In a 200 V motor the copper coils must be kept off the earthed iron of each stator slot. Measured from the motor's axis, a slot runs from radius 50 to 74 mm and widens from 11.3 to 24.1 mm; its corners are rounded 0.3 mm at the top and 0.5 at the bottom. The iron is 80 mm long. Coils are wound in place by a needle that enters through a 3.4 mm mouth in the middle of the narrow side, and this must stay free until the coils are wound; then a wedge 10.2 mm wide and 0.8 thick, laid over the liner's edges inside the slot, closes it. Beyond the iron, mouldings 4.5 mm high continue the tooth's sides at both ends. The winding's hot spot reaches about 141 °C, and varnish is applied later. We need 24,000 a year.

Every tenth of a millimetre here is lost to copper, so I use film, not a moulding: PPSU, 0.25 mm thick, which bears the 141 °C. It is cut on a steel-rule die and folded hot, cheap tooling for a plain rectangle. The varnish is still an open risk: folding leaves stress in the corners, and ketones or aromatics such as xylene and styrene can craze PPSU there. Folded liners must be tried in the chosen varnish, through its cure, before any are ordered; if they craze, aramid laminate 0.25 mm thick is cut and folded the same way.

The film follows the slot all round. At the narrow side it turns in as two lips, each nearly 4 mm wide, which cover the iron under the tooth tips and stop at the 3.4 mm mouth, so the needle passes freely.

Its outer corners have a radius of 0.55 mm, more than the slot's own 0.3 and 0.5, so the film does not ride up on the iron's fillets. The length is 86 mm: 3 mm past the iron at each end puts a creepage path between wire and sheet edge, and the end mouldings back the film there.

The part in build123d (millimetres):

```python
"""Slot liner. Lines the slot about +x all round, with a lip under each tooth's tip; past the iron it lies against the end insulators."""

from math import cos, radians, tan
from build123d import *

TEETH = 12
STACK_L = 80
TOOTH_W = 15
SLOT_TOP = 50
SLOT_BOTTOM = 74
LANE = 3.4  # width of the slot's mouth, through which the winding needle, 2.5 thick, passes freely
HALF_PITCH = 180 / TEETH
LINER_T, LINER_R, LINER_OUT = 0.25, 0.3, 3  # liners and wedges stand past the iron at both ends
LINER_L = STACK_L + 2 * LINER_OUT


def lean(height, angle):
    return height * tan(radians(angle))


def mirrored(points):
    """The way back along the other side of the x axis."""
    return [(p[0], -p[1], *p[2:]) for p in points[::-1]]


def outline(points, plane=Plane.XY):
    """A closed sketch through points; a third number rounds that corner."""
    with BuildSketch() as sketch:
        corners = [p[:2] for p in points]
        area = sum(a[0] * b[1] - b[0] * a[1] for a, b in zip(corners, corners[1:] + corners[:1]))
        Polygon(*(corners if area > 0 else corners[::-1]), align=None)
        for x, y, radius in (p for p in points if len(p) > 2):
            fillet(sketch.vertices().sort_by_distance((x, y, 0))[0], radius)
    return plane * sketch.sketch


def slot_half(radius):
    """Half the width of a slot at that distance along its middle."""
    return lean(radius, HALF_PITCH) - TOOTH_W / 2 / cos(radians(HALF_PITCH))


def liner_face(inset):
    """One face of the liner, from lip to lip."""
    top, bottom, flank, radius = SLOT_TOP + inset, SLOT_BOTTOM - inset, inset / cos(radians(HALF_PITCH)), LINER_R + LINER_T - inset
    half = [(top, LANE / 2), (top, slot_half(top) - flank, radius), (bottom, slot_half(bottom) - flank, radius)]
    return half + mirrored(half)


with BuildPart() as liner:
    extrude(outline(liner_face(0) + liner_face(LINER_T)[::-1]), LINER_L)

result = liner.part
```
